Design the fixed base under a robot's turning camera head. Datum: the pan axis, with z = 0 on the underside.

Below is the mast's flange, 164 mm in diameter with a 70 mm bore, under a gasket squeezed to 0.4 mm. It has four M6 threads on a 142 mm circle at 45° to x, for button-head screws from above, and 5 mm pins at x = ±64 that rise to z = 5.25.

Inside stands the head's spindle. Its face seats at z = 9.25. It has a 30 mm pilot, 5 mm long, pointing down, and four M5 threads on a 46 mm circle, reached from below. Leads run through it.

Above, the head turns. Its underside is at z = 47.25. A hub hangs from it, 76 mm in diameter down to z = 41.25, with screw heads down to 37.25, then 44 mm down to 21.25. Rain can enter between head and base.

The head weighs 8.2 kg, centred 120 mm above the spindle's seat. Count 3 g down and 1 g sideways, and 10 N·m of twist. Outdoors, 100 a year.

What the head needs is a cup: a flange to bolt down, a floor for the spindle, and a wall round the hub. I turn it from 6061 bar, so pilot bore and seat share one axis, then drill it, mill the boss and powder coat it. Pilot bore, seat and pin holes are masked, because 0.06 to 0.1 mm of powder on each wall would use up the 0.1 mm of play that spindle and pins have.

The flange is 164 mm wide and 6 mm thick, with 5.1 mm holes for the pins. They take the 10 N·m twist, which is 78 N each over 128 mm. The well is 92 mm wide, 8 mm clear of the hub all round. Its wall rises to 44.25 mm and leaves a 3 mm gap under the head, so little spray reaches the hub.

Outside, the boss is 106 mm square with walls of at least 7 mm. Its corners are cut by 16 mm, because full corners would cover the M6 heads. Rain that still gets in leaves through a 4 mm hole at the level of the well's floor. Under a dry spindle face, a film of water would still creep through the pilot bore and the M5 holes into the mast. So I bed the spindle in a thin film of sealant, all round outside its screws. Its M5 threads go right through its flange and are open to the rain from above, so the screws go in with thread locker, which seals them. Both are renewed whenever the head comes off.

The part in CadQuery (millimetres):

```python
"""Pan base."""

import cadquery as cq

PLATE = 6.35
TOP_FLANGE_Z = 662
TOP_FLANGE_D = 164
TOP_PCD = 142
MAST_GAP = 0.4
MAST_PIN = 5
TOP_PINS = [(-64, 0), (64, 0)]
PIN_HOLE = MAST_PIN + 0.1
BASE_Z, BASE_TOP, BASE_SIZE, BASE_CORNER = TOP_FLANGE_Z + PLATE + MAST_GAP, 713, 106, 16
SPINDLE_Z = 678
SPINDLE_PCD = 46
SPINDLE_PILOT = 30
DRAIN = 4
CLEAR = {2: 2.4, 3: 3.4, 4: 4.5, 5: 5.5, 6: 6.6, 8: 9}

floor, top = SPINDLE_Z - BASE_Z, BASE_TOP - BASE_Z

flange = (
    cq.Workplane("XY")
    .circle(TOP_FLANGE_D / 2)
    .polarArray(TOP_PCD / 2, 45, 360, 4)
    .circle(CLEAR[6] / 2)
    .pushPoints(TOP_PINS)
    .circle(PIN_HOLE / 2)
    .extrude(6)
)

body = (
    cq.Workplane("XY", origin=(0, 0, 6))
    .box(BASE_SIZE, BASE_SIZE, top - 6, centered=(True, True, False))
    .edges("|Z")
    .chamfer(BASE_CORNER)
    .edges("|Z")
    .fillet(4)
)

well = cq.Workplane("XY", origin=(0, 0, floor)).circle(92 / 2).extrude(top - floor)

# the spindle is bedded in sealant all round outside these
spindle_holes = (
    cq.Workplane("XY")
    .circle((SPINDLE_PILOT + 0.1) / 2)
    .polarArray(SPINDLE_PCD / 2, 45, 360, 4)
    .circle(CLEAR[5] / 2)
    .extrude(floor)
)

# lets rain out of the well
drain = (
    cq.Workplane("XZ", origin=(0, BASE_SIZE / 2, floor + 1.5))
    .circle(DRAIN / 2)
    .extrude(8.5)
)

result = flange.union(body).cut(well).cut(spindle_holes).cut(drain)
```
